Tyre for the free-running rear wheels of a pool robot that drives on tiles, liner and concrete, and climbs walls under water.

All positions are from the wheel's middle plane, outward positive. The rim's seat tapers from 182.4 mm across at −15 to 181.5 mm at +15. Its outer face at +15 is flat from radius 85.8 outward. Its inner edge has eighteen notches, evenly spaced, each 5.1 long and right through the rim's 2.4 mm wall; they narrow from 8.1 wide at the edge to 7.6. On the inner side a dish with a ring of 176.4 mm plugs into the wheel, and its ribs end at −17.5.

The axle runs 96 mm above the floor. The wheel must turn with the ground and not slip inside its tyre. At worst one wheel carries 140 N, when the machine is set down full of water. Chlorine, sand and sun. Owners should be able to pull a worn tyre off and fit a new one by hand. We need 60,000 a year.

The tyre has to stretch over a rim by hand and still grip wet tile. A thermoplastic elastomer does both, and it is injection moulded without the curing time of rubber.

The section is a thin channel, 2.4 mm thick under the middle of the tread and 1.5 mm at the shoulders, with a lip on each side of the rim. The lips keep it on without glue. The inner lip is 2.5 mm thick, so the dish's ribs back it. The bore is 181.6 mm: 0.4% under the rim at its inner edge, for a snug fit, and 0.1 mm over it at the outer edge. Eighteen lugs, 7.9 mm wide at the lip and 7.4 mm at the tip, sit in the rim's notches and turn the wheel, so grip doesn't depend on that slight stretch.

The tread stands 2.3 mm high: eighteen round pads on a centre band, with pairs of cross bars between them. The bars lie 0.4 mm below the pads at the band and 1.2 mm at the shoulder. They give edges across the way of travel on rough concrete, or when the tyre is pressed down hard; on flat tile the ridge round the middle meets the ground first, and the band and pads only once it is pressed in by 0.5 mm; then the pads' sides give the edges. The gaps between let water and sand out. A ridge 0.5 mm high round the middle brings the radius to 96 mm. The free-running wheel turns with the ground even on the ridge alone, as the ground pulls at 96 mm from the axis and the bushes drag at only 6 mm. The mould parts along that ridge, where the line doesn't show.

The part in FreeCAD (millimetres):

```python
"""Rear tyre."""

import math
import FreeCAD as App
import Part
from FreeCAD import Vector

REAR_R = 96
REAR_WIDTH = 35
PADS = 18
TREAD = 2.3
RIDGE = 0.5
SHOULDER = 1.1
SIDEWALL = 7.5
STRETCH = 0.002
TYRE_THICK, TYRE_LIP, LUG_WIDE, LUG_LONG = 5, 2.5, 8, 5  # a lip on each side of the rim, and a lug between each two pads

ORIGIN, X, Z = Vector(0, 0, 0), Vector(1, 0, 0), Vector(0, 0, 1)


def outline(points, z):
    """A closed outline of lines at height z."""
    corners = [Vector(x, y, z) for x, y in points]
    return Part.makePolygon(corners + corners[:1])


def oblong(x0, x1, y0, y1):
    return [(x0, y0), (x1, y0), (x1, y1), (x0, y1)]


def turned(points):
    """A section of (radius, z) corners, spun about z."""
    corners = [Vector(r, 0, z) for r, z in points]
    return Part.Face(Part.makePolygon(corners + corners[:1])).revolve(ORIGIN, Z, 360)


def around(shape, at=0):
    """One copy of a shape for each pad, turned on by a part of the pitch."""
    return [shape.rotated(ORIGIN, Z, 360 / PADS * (k + at)) for k in range(PADS)]


def tyre_lugs(radius, width, inside, outside):
    """A tyre's lugs, between two depths under the rim's face"""
    seat, foot = radius - TYRE_THICK, TYRE_LIP - width / 2
    start, end = foot - 1, foot + LUG_LONG
    by = (end - start) * math.tan(math.radians(3))
    first = outline(oblong(seat - inside, seat - outside, -LUG_WIDE / 2, LUG_WIDE / 2), start)
    last = outline(oblong(seat - inside + by, seat - outside - by, by - LUG_WIDE / 2, LUG_WIDE / 2 - by), end)
    return around(Part.makeLoft([first, last], True, True), 0.5)


radius = REAR_R
width = REAR_WIDTH

seat, w, top, base, band = round((radius - TYRE_THICK) * (1 - STRETCH), 1), width / 2, radius - RIDGE, radius - RIDGE - TREAD, 0.115 * width
inner, outer = radius - TYRE_THICK - TYRE_LIP, radius - SIDEWALL - TYRE_LIP


def bar(start, end, wide, high):
    """A cross bar that runs out toward the shoulder."""
    def section(z, half, r):
        return outline([(base - 2.2, -half), (r - 0.7, -half), (r, -0.45 * half), (r, 0.45 * half), (r - 0.7, half), (base - 2.2, half)], z)
    return Part.makeLoft([section(start, wide / 2, base + high), section(end, 0.36 * wide, base + high - 0.045 * abs(end - start) - 0.3)], True, True)


# the pads and the band that joins them; each pad's seam lies inside the band
pad = Part.makeCylinder(0.225 * width, 6, Vector(base - 2.3, 0, 0), X).rotated(ORIGIN, X, 90)
pads = turned(oblong(base - 2, radius + 2, -band, band)).multiFuse(around(pad))
pads = pads.common(Part.makeCylinder(top, width, Vector(0, 0, -w)))

part = turned([(inner, -w), (base - SHOULDER, -w), (base, 0), (base - SHOULDER, w), (outer, w), (outer, w - 2.4), (seat, w - 2.4), (seat, TYRE_LIP - w), (inner, TYRE_LIP - w)])
shoulders = [e for e in part.Edges if isinstance(e.Curve, Part.Circle) and abs(e.Curve.Radius - (base - SHOULDER)) < 1e-4]
part = part.makeFillet(2.2, shoulders)

part = part.multiFuse(tyre_lugs(radius, width, TYRE_LIP - 0.1, -0.2))
part = part.fuse(pads)
part = part.fuse(turned([(top - 1, -1), (top + 0.1, -1), (radius, -0.4), (radius, 0.4), (top + 0.1, 1), (top - 1, 1)]))  # the ridge

bars = []
for side in (1, -1):
    for at in (0.385, 0.615):
        bars += around(bar(side * (band - 1), side * (w - 2.6), 3.2, TREAD - 0.4), at)
nubs = []
for side in (1, -1):
    nubs += around(bar(side * 0.32 * width, side * (w - 2.6), 2, 0.5))
part = part.multiFuse(bars + nubs).removeSplitter()

# a dimple in each pad
depth = radius + 0.5 - (top - 1)
dimple = Part.makeCone(5.4 / 2, 5.4 / 2 - depth * math.tan(math.radians(30)), depth, Vector(radius + 0.5, 0, 0), Vector(-1, 0, 0))
part = part.cut(around(dimple))

result = part
Part.show(result)
```
